- A fixed stop for the latch that locks a glass lifter's arm. When the latch shuts, its cross bar must come to rest here, so that its hooks always wait in the same place.
- Datum: the arm's hinge axis, measured along the arm, and the outer face of the arm's lower wall. That wall is 5 mm thick steel.
- The cross bar is 12 mm in diameter and runs across the arm. Shut, its axis is 102.3 mm from the hinge and 14.7 mm below the wall. It arrives moving toward the hinge.
- A spring holds it there with about 20 N. Worst case: someone shoves the latch's 180 mm lever shut with 200 N, which puts about 1 kN on the stop.
- 300 a year, for outdoor use.

The bar arrives sideways, 14.7 mm below the wall, so a plain pin standing out of the wall is enough. I part it from 10 mm bright S355 bar on the lathe, which leaves only two 0.8 mm chamfers to turn.

The worst shove bends the pin where it leaves the wall: 1.04 kN x 14.7 mm = 15 N m. On a 10 mm round that is about 155 MPa, under half of yield.

The pin is 24 mm long. Five millimetres fill a hole through the wall, where it is welded, and 19 mm stand out. The cross bar touches it 4.3 mm short of the tip, so contact stays on the full diameter and off the chamfer.

The pin's axis goes 91.3 mm from the hinge: the bar's 102.3 mm, less the two radii of 6 and 5 mm.

The model, in CadQuery:

```python
"""Latch rest, drawn about its middle: z runs along the pin, away from the arm, and the outer face of the arm's wall is at z = -7."""

import cadquery as cq

LATCH_STOP_D = 10
LATCH_REST_L = 24  # the pin under the arm on which the shut latch rests, so its hooks always wait in the same place

result = (
    cq.Workplane("XY")
    .circle(LATCH_STOP_D / 2)
    .extrude(LATCH_REST_L / 2, both=True)
    .faces("|Z")
    .edges()
    .chamfer(0.8)
)
```
